Four of these go under each toy quadcopter, 400,000 a year. The part closes a gear housing from below and is also the landing foot. Take the rotor axis as origin, floor at z = 0, x outward, sizes in mm.

The housing's rim faces down at z = 14.7. Its outside is two blended lobes: radius 10.35 round the origin and 5.2 round the motor axis at x = −10.5. The rim is 1.2 thick. Screws of 1.4 come up at x = 13.5 and x = −16.9.

Above the rim, a 17.8 gear runs from z = 16.1 and a 4.4 pinion from z = 15.1. The gear's 3.6 hub reaches down to z = 13.75 on the axis. The 7 mm motor can ends at z = 19.1, and a hard landing must not drive it down. The foot takes 10 N upward on the axis.

Cover and foot are one ABS moulding, so the landing load passes straight into the housing's rim and not through another joint.

The plate is 0.9 mm thick and follows the two lobes, 0.6 mm inside their outline. The foot is a hollow cone, 12.2 mm across at the plate and narrowing to a rounded tip on the floor. Being hollow, it also gives the gear's hub the room it needs below the rim.

Three windows leave legs about 2.6 mm wide. They start 2.6 mm above the floor, so a closed tip ties the legs together. The mould's core reaches down through the plate and forms hollow and windows in one straight pull.

Round the far side of the pinion stands a curved wall, 1.2 mm thick at its foot. It ends 0.15 mm under the motor can, which stops the can from sinking, and it locates the cover inside the housing.

CAD program (CadQuery, mm):

```python
"""Gear cover."""

import math
import cadquery as cq

WALL = 0.9
BOX_WALL = 1.2
DRAFT, BORE_DRAFT, SLIP = 1.0, 0.6, 0.15
CLEAR_D = 1.6
CUP_R, CUP_LOBE_R, CUP_BLEND, CUP_Z = 10.35, 5.2, 10, 14.7
CUP_WALL = 1.2
LUG_OUT = 13.5
LUG_IN = -16.9
LUG_D = 4.7
COVER_T, COVER_INSET = 0.9, 0.6
FOOT_R, FOOT_TIP_R, FOOT_LEGS, FOOT_LEG_W, FOOT_SILL = 6.1, 2.2, 3, 2.6, 2.6
MODULE = 0.3
GEAR_TEETH = 58
PINION_TEETH = 12
CENTRES = MODULE * (GEAR_TEETH + PINION_TEETH) / 2
MOTOR_Z = 19.1


def polar(r, degrees):
    return cq.Vector(r * math.cos(math.radians(degrees)), r * math.sin(math.radians(degrees)), 0)


def turned(*points):
    """A solid about z from its profile (r, z)."""
    return cq.Workplane("XZ").polyline(points).close().revolve(360, (0, 0, 0), (0, 1, 0))


def sector(plane, r0, r1, middle, span):
    start, end = middle - span, middle + span
    inner = polar(r0, end)
    return (
        plane.moveTo(polar(r1, start).x, polar(r1, start).y)
        .threePointArc(polar(r1, middle), polar(r1, end))
        .lineTo(inner.x, inner.y)
        .threePointArc(polar(r0, middle), polar(r0, start))
        .close()
    )


def cup_outline(plane, inset=0.0):
    """Two lobes, round the gear and the pinion, with a blend between them."""
    big, small, motor = CUP_R + CUP_BLEND, CUP_LOBE_R + CUP_BLEND, cq.Vector(-CENTRES, 0, 0)
    blend = polar(big, 180 - math.degrees(math.acos((big ** 2 + CENTRES ** 2 - small ** 2) / (2 * big * CENTRES))))

    def toward(p):
        q = blend + (p - blend).normalized() * (CUP_BLEND + inset)
        return (q.x, q.y)

    flank = [toward(cq.Vector(0, 0, 0)), toward(motor * 0.5), toward(motor)]
    other = [(x, -y) for x, y in reversed(flank)]
    return (
        plane.moveTo(*other[2])
        .threePointArc((CUP_R - inset, 0), flank[0])
        .threePointArc(flank[1], flank[2])
        .threePointArc((-CENTRES - CUP_LOBE_R + inset, 0), other[0])
        .threePointArc(other[1], other[2])
        .close()
    )


def foot(inset=0.0):
    top = CUP_Z - COVER_T
    slope = (FOOT_R - FOOT_TIP_R) / top
    high = top + 3 * bool(inset)
    low = max(inset, 0)
    cone = turned(
        (0, low),
        (FOOT_TIP_R - 0.75 * inset, low),
        (FOOT_TIP_R - 1.05 * inset + slope * high, high),
        (0, high),
    )
    return cone.faces("<Z").edges().fillet(1.7 - inset) if inset >= 0 else cone


def foot_room():
    """The hollow of the foot, and the windows between its legs."""
    half = 180 / FOOT_LEGS
    corner_r = (FOOT_LEG_W + 0.2) / 2 / math.sin(math.radians(half))
    windows = cq.Workplane("XY", origin=(0, 0, FOOT_SILL))
    for i in range(FOOT_LEGS):
        angle = 180 + 2 * half * i
        corner = polar(corner_r, angle)
        points = [corner, corner + polar(12, angle - half), corner + polar(12, angle + half)]
        windows = windows.polyline([(p.x, p.y) for p in points]).close()
    return (
        windows.extrude(CUP_Z + 2 - FOOT_SILL, taper=-BORE_DRAFT)
        .intersect(foot(-0.15))
        .union(foot(WALL + 0.1))
    )


def make_gear_cover():
    base = cq.Workplane("XY", origin=(0, 0, CUP_Z - COVER_T))
    lugs = (
        base.center((LUG_OUT + LUG_IN) / 2, 0)
        .slot2D(LUG_OUT - LUG_IN + LUG_D - 0.3, LUG_D - 0.3)
        .extrude(COVER_T)
    )
    screws = base.pushPoints([(LUG_OUT, 0), (LUG_IN, 0)]).circle(CLEAR_D / 2).extrude(COVER_T)
    plate = cup_outline(base, COVER_INSET).extrude(COVER_T).union(lugs).cut(screws)

    # a wall that pilots in the cup and stands under the motor
    rest_r = CUP_LOBE_R - CUP_WALL - SLIP
    rest = sector(
        cq.Workplane("XY", origin=(-CENTRES, 0, CUP_Z)), rest_r - BOX_WALL, rest_r, 180, 75
    ).extrude(MOTOR_Z - SLIP - CUP_Z, taper=DRAFT)

    return plate.union(foot()).cut(foot_room()).union(rest)


result = make_gear_cover()
```
